Water from hoses must be kept out of the screwed joint between a cable gland's body and its clamping nut, and this part bridges that joint. The body offers a groove 30.5 mm in diameter and 2.5 wide, whose front face is the datum, with an M33 thread behind it; the nut's skirt is 35.6 mm in diameter, with a 1.2 mm long lead-in from 33.6 mm, and its end lies 8 mm behind the datum when slack and 2.5 mm when fully home. The nut turns as it travels and its hexagon comes within 14.5 mm of the datum; the range is -60 to +80 °C, and 20,000 are needed a year.

A seal that turns, slides 5.5 mm and stays soft at -60 °C suggests a stretched lip in silicone, compression moulded.

The rib is 2.3 mm wide with a 28.7 mm bore, and the lip's bore is 33.8 mm. Both are 1.8 mm under their seats, a stretch of 5 to 6%. The skirt's 33.6 mm nose just enters the lip, and its lead-in opens the lip the rest of the way.

The lip starts 9.2 mm behind the datum. That is where the skirt's full diameter begins with the nut slack, so any tightening carries the skirt further under it. Between rib and lip the boot is hollowed to 36.6 mm, which clears the skirt by 0.5 mm a side and leaves a 1.2 mm wall.

A raised rim thickens the lip. The mould parts on its crest, which keeps flash away from the sealing bore. At 10.7 mm long, the boot stays well clear of the hexagon.

The model, in build123d:

```python
"""Deluge boot."""

from build123d import *

BARREL_D = 35.6  # the clamping nut's skirt
GROOVE_D = 30.5
BOOT_D, BOOT_L, BOOT_R = 39, 10.7, 0.5
RIM_D, RIM_L = 40.2, 1.5
BOOT_WALL = 1.2
BOOT_RIB_L = 2.3
BOOT_STRETCH = 1.8  # rib and lip are this much smaller than their seats


def half_section(*outline):
    """Adds the outline, right of the axis, to the open sketch."""
    return Polygon(*[(d / 2, z) for d, z in outline], align=None)


def corners(sketch, *places):
    """The sketch's vertices at these (diameter, z)."""
    return [sketch.vertices().sort_by_distance((d / 2, z))[0] for d, z in places]


rib_d, lip_d, hollow_d = GROOVE_D - BOOT_STRETCH, BARREL_D - BOOT_STRETCH, BOOT_D - 2 * BOOT_WALL
lip_from = BOOT_L - RIM_L
with BuildPart() as boot:
    with BuildSketch(Plane.XZ) as section:
        half_section(
            (rib_d, 0), (BOOT_D, 0), (BOOT_D, BOOT_L - RIM_L / 2), (RIM_D - RIM_L, BOOT_L), (lip_d, BOOT_L),
            (lip_d, lip_from), (hollow_d, lip_from - BOOT_WALL), (hollow_d, BOOT_RIB_L), (rib_d, BOOT_RIB_L))
        fillet(corners(section, (BOOT_D, 0), (lip_d, BOOT_L), (hollow_d, BOOT_RIB_L)), BOOT_R)
        with Locations(((RIM_D - RIM_L) / 2, BOOT_L - RIM_L / 2)):  # raised rim
            Circle(RIM_L / 2)
    revolve()

result = boot.part
```
